- The back half of the cover round a camera head's tilt drive. It turns with the pan axis and must come off with the head in place.
- Datum: the tilt axis, with y rearward and z up. The pan axis lies at y −10.
- Two uprights have outer faces at x ±69, with M3 threads at y 26, z −47. Foam rings 58 mm across surround the tilt axis on them.
- Below, a base plate's underside is at z −66, with a foam ring 96 mm across round the pan axis. The still turret ends at z −70.
- The front half meets it at y 0, with 1.4 mm for foam; its M4 insert is at x 0, z 36.
- The head's sides pass at x ±75 and come down to z −49 at the lowest. With the head level, their lower edge behind the axis is an arc of 49 mm radius about it. Its inner roof, 67 mm from the axis, swings from overhead to behind.
- Rain, sun, −20 to 50 °C.
- Needed: 150 a year, no mould.

Three millimetres decide the sides: the wall fills x 69 to 72, lies on the uprights, and leaves 3 mm to the moving head. The foot spreads to x ±109 under the head's sides, and its top at z −51 clears them by 2 mm. At this number, and without a mould, it is printed in ASA.

Behind and above, the shape stays inside the swinging roof. The crown is 46 mm above the axis and the back reaches 57 mm, or 59 mm at the foot. The upper back corner, at y 57 and z 20, is 60 mm from the axis, so the roof passes with over 6 mm to spare.

This half has its share of three round openings, 56 mm across at the sides and 94 mm in the floor. Each is 2 mm smaller than its foam ring, so closing the halves squeezes the rings. The floor is 2.5 mm thick and clears the turret by 1 mm.

One countersunk M3 on each side holds the foot. It lies 54 mm from the tilt axis, so with the head level its 6.7 mm head clears the arc of the head's side by 1 mm, and a key reaches it from the side. At the top an M4 screw goes in through an 8 mm hole from behind. A small boss round it touches the front half and sets the 1.4 mm gap, so the screw cannot crush the foam.

The part in build123d (millimetres):

```python
"""Neck rear, in the robot's frame: the tilt axis lies at y 60, z 788, with y rearward and z up."""

import functools
from build123d import *

PAN_Y, TILT_Y, TILT_Z = 50, 60, 788
CLEAR = {3: 3.4, 4: 4.5, 5: 5.5, 6: 6.6}
SUNK_HEAD = {3: (6.72, 2), 4: (8.96, 2.5), 5: (11.2, 3), 6: (13.44, 4)}  # ISO 10642: across, key


def grid(xs, ys):
    return [(x, y) for x in xs for y in ys]


def above(z):
    return Plane.XY.offset(z)


def below(z):
    return Plane((0, 0, z), x_dir=(1, 0, 0), z_dir=(0, 0, -1))


def ahead(y):
    return Plane.XZ.offset(-y)


def behind(y):
    return Plane((0, y, 0), x_dir=(-1, 0, 0), z_dir=(0, 1, 0))


def under(spots):
    """Spots (x, y) as they lie on a plane that looks down."""
    return [(x, -y) for x, y in spots]


def flip(p):
    return (-p[0], p[1], p[2])


def across(a, b):
    return (a, b, flip(a if a[0] else b))


def level(z):
    return ((0, 0, z), (1, 0, z), (0, 1, z))


def station(y):
    return ((0, y, 0), (1, y, 0), (0, y, 1))


def facet(corners, inside):
    a, b, c = map(Vector, corners)
    normal = (b - a).cross(c - a).normalized()
    return Plane(a, z_dir=normal if normal.dot(a - Vector(inside)) > 0 else -normal)


def both_sides(plane):
    return [plane, Plane(flip(tuple(plane.origin)), x_dir=-Vector(flip(tuple(plane.x_dir))), z_dir=flip(tuple(plane.z_dir)))]


WALL = 3  # printed shells
TURRET_Z = 716
T_WIDE = (145, 71, 490)
T_REAR = (112, 172, 497)
T_SHOULDER = (120, 44, 686)
T_NAPE = (92, 120, TURRET_Z)
COLLAR = (46, -38, 706)
T_FLANK = (T_WIDE, T_SHOULDER, T_REAR)
T_BACK = across(T_REAR, T_NAPE)
COLLAR_SIDES = [T_FLANK, T_BACK, station(COLLAR[1]), (COLLAR, T_SHOULDER, (45, -38, 737))]
NECK_X, NECK_Z, NECK_FOOT, IN_NECK = 72, (719, 737), 82, (0, 50, 770)
NECK_SIDE = [(-94, -51), (-94, 14), (-45, 46), (35, 46), (57, 20), (55, -51)]
STRIP_GAP = 1.4
NECK_FLOOR, NECK_LUG, FLOOR_HOLE, PIVOT_HOLE = 2.5, (TILT_Y + 12, 824), 94, 56  # the halves close on a foam ring in each hole
UPRIGHT_X = 50
COVER_SCREWS = grid((-26, 26), (47,))
TILT = Plane((-UPRIGHT_X, TILT_Y, TILT_Z), x_dir=(0, -1, 0), z_dir=(1, 0, 0)).location
IDLE = Plane((UPRIGHT_X, TILT_Y, TILT_Z), x_dir=(0, 1, 0), z_dir=(-1, 0, 0)).location


def block(xs, ys, zs, mode=Mode.ADD):
    with Locations((sum(xs) / 2, sum(ys) / 2, sum(zs) / 2)):
        Box(*(abs(b - a) for a, b in (xs, ys, zs)), mode=mode)


def on(plane, spots):
    return [plane.location * Pos(*spot) for spot in spots]


def studs(plane, spots, d, height):
    with Locations(*on(plane, spots)):
        Cylinder(d / 2, height, align=(Align.CENTER, Align.CENTER, Align.MIN))


def holes(plane, spots, d, depth, lead=0):
    """Holes into the face that lies on plane; lead is the chamfer at their mouths."""
    with Locations(*on(plane, spots)):
        Cylinder(d / 2, depth, align=(Align.CENTER, Align.CENTER, Align.MAX), mode=Mode.SUBTRACT)
        if lead:
            Cone(d / 2, d / 2 + lead, lead, align=(Align.CENTER, Align.CENTER, Align.MAX), mode=Mode.SUBTRACT)


def countersunk(plane, spots, m, depth):
    holes(plane, spots, CLEAR[m], depth, (SUNK_HEAD[m][0] - CLEAR[m]) / 2)


def faceted(facets, inside, wall=0, ends=(), both=True):
    """The solid within the facets and their mirror images. With a wall it is the room inside."""
    with BuildPart() as form:
        with Locations(inside):
            Box(1500, 1500, 1500)
        for corners, inset in [*((f, wall) for f in facets), *((f, 0) for f in ends)]:
            plane = facet(corners, inside)
            for side in both_sides(plane) if both and abs(plane.z_dir.X) > 1e-6 else [plane]:
                split(bisect_by=side.offset(-inset), keep=Keep.BOTTOM)
    return form.part


def neck_form(wall=0):
    side = [(1, TILT_Y + y, TILT_Z + z) for y, z in NECK_SIDE]
    barrel = [across(a, b) for a, b in zip(side[1:], side[2:])]
    bottom = level(NECK_Z[0] + min(wall, NECK_FLOOR))
    with BuildPart() as form:
        with BuildSketch(Plane.YZ):
            with Locations((TILT_Y, TILT_Z)):
                Circle(-NECK_SIDE[0][0] - wall)
                Rectangle(2 * (NECK_FOOT - wall), 60, align=(Align.CENTER, Align.MAX))
        extrude(amount=NECK_X - wall, both=True)
        add(faceted([*barrel, ((56, -19, NECK_Z[1]), (NECK_X, -2, NECK_Z[1]), (NECK_X, -28, 795))], IN_NECK, wall, [level(NECK_Z[1] - 1 - wall)]), mode=Mode.INTERSECT)
        add(faceted([*COLLAR_SIDES, level(NECK_Z[1])], (0, 50, 728), wall, [bottom]))
    return form.part


@functools.cache
def neck_shell():
    with BuildPart() as shell:
        add(neck_form())
        add(neck_form(WALL), mode=Mode.SUBTRACT)
        for frame in (TILT, IDLE):
            side = Plane(frame * below(UPRIGHT_X - NECK_X).location)
            holes(side, [(0, 0)], PIVOT_HOLE, WALL)
            countersunk(side, under(COVER_SCREWS), 3, WALL)
        holes(above(NECK_Z[0] + NECK_FLOOR), [(0, PAN_Y)], FLOOR_HOLE, NECK_FLOOR)
    return shell.part


def neck_lug():
    """Under the crown, for the screw that draws the halves together"""
    with BuildPart() as lug:
        block((-6, 6), (TILT_Y - 14, TILT_Y + 60), (NECK_LUG[1] - 6, NECK_LUG[1] + 20))
        add(neck_form(1), mode=Mode.INTERSECT)
    return lug.part


seat, spot = NECK_LUG[0], [(0, NECK_LUG[1])]
with BuildPart() as cover:
    add([neck_shell(), neck_lug()])
    split(bisect_by=behind(TILT_Y + STRIP_GAP / 2))
    studs(ahead(TILT_Y + STRIP_GAP / 2), spot, 9, STRIP_GAP)
    holes(ahead(seat), spot, 8, 50)
    holes(behind(seat), spot, CLEAR[4], 20)

result = cover.part
```
